One side of a quadcopter's tilting camera turns on this pivot, which also lets the camera's 2.6 mm lead out along the tilt axis and seals it; 500 are needed a year, for outdoor use. Measured outward from the face of an M6 x 1 insert, 5 mm long, in the camera's case, a 3 mm thick plastic yoke cheek with an 8 mm bore starts at 0.6 mm, and a rubber seal on the lead, 4.8 mm across, has its free end 4.6 mm below the face and must be pressed in by 1.1 mm, with 1 mm of free room behind the insert. The pivot turns with the case through 100 degrees and carries part of a camera that weighs under 70 g.

This is a hollow shoulder screw. I turn it from 10 mm hexagon bar in 303 stainless steel, which machines freely and needs no coating outdoors. The bar's own flats become the head, so a spanner fits with no milling.

The journal is 7.8 mm across, 0.2 mm under the cheek's bore, and 4.2 mm long: the 3 mm cheek plus 0.6 mm of play on each side. The shoulder seats on the insert, so tightening the screw can't clamp the yoke. The 2 mm thick head keeps the cheek on.

The M6 end is 5.7 mm long. It passes through the insert and presses the seal in by 1.1 mm when the shoulder seats, so no one has to judge the squeeze. A 4.7 mm neck under the shoulder gives the thread its run-out and still leaves 0.85 mm of wall round the 3 mm bore. The bore's outer mouth is chamfered, so the lead doesn't bend over a sharp edge.

CAD program (CadQuery, mm):

```python
"""Pivot sleeve. A hollow shoulder screw; z = 0 is the shoulder, which seats on the case's insert."""

import math

import cadquery as cq

YOKE_T = 3
SLEEVE_D = 8
SLEEVE_HEAD = (10, 2)
END_PLAY = 0.6
LEAD_BORE = 3
GLAND_INSERT = (7, 5)
GLAND_THREAD = 6

SLEEVE_SCREW = GLAND_INSERT[1] + 0.7
SLEEVE_L, SLEEVE_PLAY, SLEEVE_CHAMFER, SLEEVE_RELIEF = YOKE_T + 2 * END_PLAY, 0.2, 0.3, (4.7, 1.6)

(flats, head), (neck, relief), c = SLEEVE_HEAD, SLEEVE_RELIEF, SLEEVE_CHAMFER
r, screw, tip = (SLEEVE_D - SLEEVE_PLAY) / 2, GLAND_THREAD / 2, -SLEEVE_SCREW

body = (
    cq.Workplane("XZ")
    .polyline([
        (0, tip), (neck / 2, tip), (screw, tip + screw - neck / 2), (screw, -relief), (neck / 2, -relief),
        (neck / 2, 0), (r - c, 0), (r, c), (r, SLEEVE_L), (0, SLEEVE_L),
    ])
    .close()
    .revolve(360, (0, 0, 0), (0, 1, 0))
)
hexagon = (
    cq.Workplane("XY", origin=(0, 0, SLEEVE_L))
    .polygon(6, flats / math.cos(math.pi / 6))
    .extrude(head)
)

result = (
    body.union(hexagon)
    .faces(">Z")
    .workplane(origin=(0, 0, 0))
    .cskHole(LEAD_BORE, LEAD_BORE + 4 * c, 90)
)
```
